Hunters open a decoy's back with cold, wet fingers to charge it, then close it again in the rain. Design the cover: no tools, no loose fasteners, tight against spray and a short dunking.

Datum: the top face of the hatch's rigid flange, 65 mm across, on the hatch axis.

- Bore below: about 56.3 mm, with a lead-in at the top.
- Snap groove: 57.4 mm across, between z = −3.5 and −4.6.
- A wall round the switch stands up to z = −1.0 near the middle. It may bear the cover when someone leans on it.
- Screw heads near the bore reach z = −6.6.
- Just outside the flange the hull's surface lies at z = −1.2.
- On the right side (+y) the hull has a finger hollow of 9 mm radius, centred 44.5 mm from the axis.

It sees sun, frost and some hundred openings. 2,000 a year.

Snap and seal can be one soft piece, so I mould the cap in TPE. It needs no separate gasket and can be peeled out from one edge.

A 65 mm disc, 2.8 mm thick with a shallow dish, covers the flange. Under it a ring about 2 mm thick goes down to z = −6.3, just above the screw heads. The ring is hollow inside, so it can flex inward while the bead passes the bore.

The bead is 58.5 mm across and snaps into the groove with 0.55 mm of squeeze a side, which makes the seal. Its lower side is a long slope for pushing in, and its upper side is at 45° so that it lets go when peeled.

A tab 16 mm wide reaches 7 mm beyond the rim and droops 1.7 mm over the finger hollow. The mould parts under the rim, so no flash crosses the bead. Grip in frost is to be tested.

The model, in OpenSCAD:

```openscad
// Hatch cap. A soft plug whose bead snaps into the collar and seals there; it is peeled out by its tab. z = 0 lies on the collar's flange.

$fn = 192;

DRAFT = 1;
TAN = tan(DRAFT);
CAP_D = 65;
CAP_T = 2.8;
CAP_DISH_D = 54;
CAP_DISH = 0.6;
CAP_ROUND = 1.2;
// it droops over the finger scoop on the right side
TAB_WIDE = 16;
TAB_LONG = 7;
TAB_T = 2;
TAB_DROOP = 1.7;
FLANGE_T = 1.5;
HATCH_BORE = 56;
CAP_PLUG = 4.8;
CAP_BEAD_D = 58.5;
CAP_BEAD_Z = -2.1;

r = CAP_D / 2;
plug = HATCH_BORE / 2 - 0.1;
crest = CAP_BEAD_D / 2;
z = CAP_BEAD_Z - FLANGE_T;
low = -FLANGE_T - CAP_PLUG;
bead = [[crest, z - 0.5], [crest, z], [plug, z + crest - plug]];

// The rounded top rim, tangent to the drafted side and the top face
round_z = CAP_T - CAP_ROUND;
round_r = r - round_z * TAN - CAP_ROUND / cos(DRAFT);
round_steps = 24;
rim = [for (i = [0 : round_steps])
    let (a = DRAFT + (90 - DRAFT) * i / round_steps)
    [round_r + CAP_ROUND * cos(a), round_z + CAP_ROUND * sin(a)]];

module tab() {
    intersection() {
        rotate([90, 0, 90])
            linear_extrude(2 * TAB_WIDE, center = true)
                polygon([
                    [r - 2, 0], [r + 0.3, 0],
                    [r + TAB_LONG, -TAB_DROOP], [r + TAB_LONG, TAB_T - TAB_DROOP],
                    [r + 0.3, TAB_T], [r - 2, TAB_T]
                ]);
        linear_extrude(2 * CAP_T, center = true)
            translate([0, r - TAB_LONG - 0.1])
                offset(r = TAB_LONG - 1)
                    offset(delta = -(TAB_LONG - 1))
                        square([TAB_WIDE, 4 * TAB_LONG], center = true);
    }
}

module cap() {
    rotate_extrude()
        polygon([
            [0, 0], [plug - 2.2, 0], [plug - 2, low], [plug - 0.2, low],
            each bead,
            [plug, 0], [r, 0],
            each rim,
            [CAP_DISH_D / 2 + 1, CAP_T],
            [CAP_DISH_D / 2, CAP_T - CAP_DISH], [0, CAP_T - CAP_DISH]
        ]);
    tab();
}

cap();
```
